When our drone hangs under its parachute, one 2.5 mm cord is looped round a 5 mm cross pin. Later the pin is drawn sideways and the cord must fall free. Design the middle plate of the three-plate fork that holds the pin; the two outer plates have the same outline and carry the pin.

Origin: the axis of a 28 mm carbon tube that runs across the aircraft. The pin's axis is 22.5 mm below it and the belly's outer face 33 mm below it. The main web's front face is 18 mm behind it, and the fork should back onto that web. At the belly a housing locates the fork's foot between 11 mm ahead and 14 mm behind the axis.

The cord first pulls aft along the belly, then straight out of it, with up to 1.7 kN. It must not chafe or jam. Outdoor use; 60 a year.

The plate has to guide a loaded cord and pass its pull into the tube and the web. I laser-cut it from 4 mm 7075, which leaves a 2.5 mm cord 0.75 mm of room on each side between the outer plates. It is tumbled until the lip is smooth, and anodised.

A 28.2 mm hole rings the carbon tube. The ring's outside has an 18 mm radius, so it just meets the web, and the opening shock goes straight into the spar.

Below it, a well 13 mm wide opens at the belly. It leaves 4 mm on each side of the pin and 3 mm over it, enough for the cord's loop. About 2.9 mm of metal remains between the well and the tube's hole.

The aft corner of the well is rounded to 5 mm, twice the cord's thickness, because the cord bends over it as it pulls aft. The front corner sees no such pull and has 2.5 mm.

The model, in CadQuery:

```python
"""Release spacer. Between the outer plates it walls in the cord's well; the cord runs aft over its round lip as the canopy opens.

The origin is 6 mm below the carbon tube's axis, halfway through the plate; x points aft and y up.
"""

import cadquery as cq

SIDES = (-1, 1)
BELLY = 27  # depth of the flat underside
THICK_PLY = 4
PLAY = 0.2
SPAR_X = 336
JOINER_X = 316
JOINER_Z = 6
SLEEVE_D = 28
RELEASE_Z = -16.5
SPACER_T = 4
FORK_FOOT = (-11, 14)
FORK_KNEE = 4
RISER_WELL = 13
RISER_LIP = 5
SPAR_FRONT = SPAR_X - THICK_PLY / 2


def fork_plate(thickness):
    """The fork's plates ring the carbon tube and back onto the main web, so that the opening shock goes straight into the spar."""
    (front, back), ring, knee = FORK_FOOT, SPAR_FRONT - JOINER_X, FORK_KNEE - BELLY
    foot = (
        cq.Workplane("XY")
        .polyline([(front, -BELLY), (back, -BELLY), (back, knee), (ring, knee + FORK_KNEE), (ring, JOINER_Z), (-ring, JOINER_Z), (front, knee)])
        .close()
        .extrude(thickness / 2, both=True)
    )
    tube = cq.Workplane("XY", origin=(0, JOINER_Z, 0))
    return (
        foot
        .union(tube.circle(ring).extrude(thickness / 2, both=True))
        .cut(tube.circle((SLEEVE_D + PLAY) / 2).extrude(thickness, both=True))
    )


well = (
    cq.Workplane("XY", origin=(0, -BELLY, 0))
    .slot2D(2 * (BELLY + RELEASE_Z) - 2 + RISER_WELL, RISER_WELL, 90)
    .extrude(SPACER_T, both=True)
)
spacer = fork_plate(SPACER_T).cut(well)
for side, radius in zip(SIDES, (RISER_LIP / 2, RISER_LIP)):
    spacer = spacer.edges(cq.selectors.NearestToPointSelector((side * RISER_WELL / 2, -BELLY, 0))).fillet(radius)

result = spacer
```
